Inside a drive wheel's hub, two planetary stages run in one fixed internal gear, which also carries a hub bearing. Distances run from the end face of the motor core that holds it. The core is 83 mm across, with six M3 threads on a 77.5 mm circle and a 72 mm recess. In the recess a plate lies 1.5 mm deep and has to be clamped; a 3 mm pin stands 3 mm out of it at 33 mm radius, midway between two of the threads. The first planets (27 teeth, 18 mm from the axis) run from −1 to 4 mm, the second (18 teeth, 21.6 mm out) from 8 to 16 mm, all of module 0.8 and 20°. The bearing, 70 x 85 x 7, lies from 7 to 14 mm. A carrier turns at 16.5 mm, and the hub's bore is 85 mm. Peaks: 23 N m, 200 N a tooth contact, 1.4 kN on the bearing. In grease; 800 a year.

Both sets of planets fit a ring of 72 teeth (2 × 18 / 0.8 + 27 and 2 × 21.6 / 0.8 + 18). So one toothing runs right through and can be broached in one pass. The steel is 16MnCr5, case-hardened for the teeth, then ground on the bearing seat and the pilot, which hardening would leave out of true.

The blank is turned from tube. A pilot of 71.96 mm enters the recess by 1.5 mm and centres the gear. It also clamps the plate. A pilot only as long as the plate lies deep would give no squeeze, and a small error would leave the plate loose. So the pilot is 1.55 ± 0.02 mm long, with its end and the flange's face ground too, and the designers of the core and the plate are asked to hold the plate's depth to 1.5 ± 0.02 mm. The flange then stands 0.01 to 0.09 mm off the core, and the screws press on the plate. A blind hole takes the plate's pin.

The flange is 83 mm wide and 2.95 mm thick, with six 3.4 mm holes. The screws' grip lies at the plate's rim, some 35 mm out. At 23 N m each screw's place has to pass on 23 / (6 × 0.035) = 110 N, which clamping does; an M3 screw tightened to 2 kN holds 200 N there at a friction of 0.1.

Behind the tooth roots 5.2 mm of steel remain under the bearing, so its load doesn't bend the teeth out of mesh. The bearing stops at a 0.7 mm shoulder.

The model, in CadQuery:

```python
"""Ring gear. The end face of the motor core, from which the distances run, lies at z = 6."""

import math
import cadquery as cq

SLIP = 0.02
CORE_R = 41.5
CORE_END = 6
CORE_PCD = 77.5
CORE_SEAT_R = 36
PLATE_END = 4.5
PLATE_PIN_R = 33
FLANGE_GAP = 0.05  # the pilot is longer by this than the plate lies deep, so that the screws press on the plate
MODULE, PRESSURE_ANGLE, BACKLASH = 0.8, 20, 0.06  # two planetary stages, 5:1 and 3:1
RING_TEETH = 72
STAGE_W = (5, 14)
FACE_WIDTH = (5, 8)
RING_TIP_R = 28.15
RING_SEAT_R = 35
MAIN_RACE_W = 13


def polar(r, angle):
    return r * math.cos(math.radians(angle)), r * math.sin(math.radians(angle))


SUN_END = STAGE_W[1] + FACE_WIDTH[1]
PILOT_R = CORE_SEAT_R - SLIP
FLANGE_START = CORE_END + FLANGE_GAP
FLANGE_END = CORE_END + 3
RING_GEAR = [(RING_TIP_R, PLATE_END), (PILOT_R - 0.3, PLATE_END), (PILOT_R, PLATE_END + 0.3),
             (PILOT_R, FLANGE_START), (CORE_R - 0.3, FLANGE_START), (CORE_R, FLANGE_START + 0.3),
             (CORE_R, FLANGE_END - 0.3), (CORE_R - 0.3, FLANGE_END),
             (RING_SEAT_R + 0.7, FLANGE_END), (RING_SEAT_R + 0.7, MAIN_RACE_W), (RING_SEAT_R, MAIN_RACE_W),
             (RING_SEAT_R, SUN_END - 0.4), (RING_SEAT_R - 0.4, SUN_END), (RING_TIP_R, SUN_END)]


def tooth_flanks(teeth, root, tip, thinner):
    """For each tooth its two involute flanks as lists of points, anticlockwise; a tooth stands on +x."""
    pitch, alpha = MODULE * teeth / 2, math.radians(PRESSURE_ANGLE)
    base = pitch * math.cos(alpha)

    def half_angle(r):
        roll = math.acos(base / r)
        return math.degrees((math.pi * MODULE / 2 - thinner) / (2 * pitch) + math.tan(alpha) - alpha - math.tan(roll) + roll)

    radii = [root, (root + tip) / 2, tip]
    return [([polar(r, 360 * k / teeth - half_angle(r)) for r in radii], [polar(r, 360 * k / teeth + half_angle(r)) for r in reversed(radii)])
            for k in range(teeth)]


def gear_outline(workplane, teeth, root, tip, thinner):
    flanks = tooth_flanks(teeth, root, tip, thinner)
    outline = workplane.moveTo(*flanks[0][0][0])
    for k, (rise, fall) in enumerate(flanks):
        if k:
            outline = outline.lineTo(*rise[0])
        outline = outline.threePointArc(rise[1], rise[2]).lineTo(*fall[0]).threePointArc(fall[1], fall[2])
    return outline.close()


RING_GAPS = (RING_TEETH, RING_TIP_R - 0.1, MODULE * (RING_TEETH / 2 + 1.25), -BACKLASH)

ring = cq.Workplane("XZ").polyline(RING_GEAR).close().revolve(360, (0, 0), (0, 1))
gaps = gear_outline(cq.Workplane("XY", origin=(0, 0, PLATE_END)), *RING_GAPS).extrude(SUN_END - PLATE_END)

# ring gear screws
screw_holes = (
    cq.Workplane("XY", origin=(0, 0, CORE_END))
    .polarArray(CORE_PCD / 2, 0, 360, 6)
    .circle(3.4 / 2)
    .extrude(3)
)

# bearing plate pin
pin_hole = cq.Workplane("XY", origin=(0, -PLATE_PIN_R, PLATE_END)).circle(3.1 / 2).extrude(3.5)

result = ring.cut(gaps).cut(screw_holes).cut(pin_hole)
```
